Two 6204 ball bearings carry the axle of a driven wheel. This part keeps their inner rings apart while a nut clamps the whole stack against the axle's shoulder.

- Axle seat: 20 mm, m5.
- Distance between the facing sides of the inner rings: 36 mm.
- Inner rings: 28.6 mm outside diameter, with 1 mm rounded corners at the bore.
- A stationary tube with a 41 mm bore surrounds the part, which turns with the axle at 60 rpm.
- Allow for 10 kN of clamping from the M12 nut.
- The clamp must not slacken as the steel axle warms and cools.
- Twenty are needed a year.

A plain turned ring does this job; what matters is its length and where its faces touch. It is 36 mm long, bored 20.2 mm to slide over the ground seat, and 26 mm outside.

That diameter stays inside the 28.6 mm inner ring, so the spacer can't rub on the bearing's seal. The ring's corner radius takes away contact below 22 mm, and a 0.3 mm chamfer ends it at 25.4 mm. The remaining 127 mm² carries 10 kN at 79 MPa, which is easy for C45 steel.

Steel also expands at the same rate as the axle inside it, so the clamp stays the same warm or cold. The stationary tube is 7.5 mm away all round.

The part in CadQuery (millimetres):

```python
"""Inner spacer."""

import cadquery as cq

EDGE_BREAK = 0.3
BEARING = (20, 47, 14)
BEARING_SPAN = 50
SPACER_L = BEARING_SPAN - BEARING[2]
INNER_SPACER = (26, 20.2)


def ring(outside, bore, length, edge=0):
    body = cq.Workplane("XY").circle(outside / 2).extrude(length)
    if edge:
        body = body.faces("<Z or >Z").edges().chamfer(edge)
    return body.faces(">Z").workplane().hole(bore)


result = ring(*INNER_SPACER, SPACER_L, EDGE_BREAK)
```
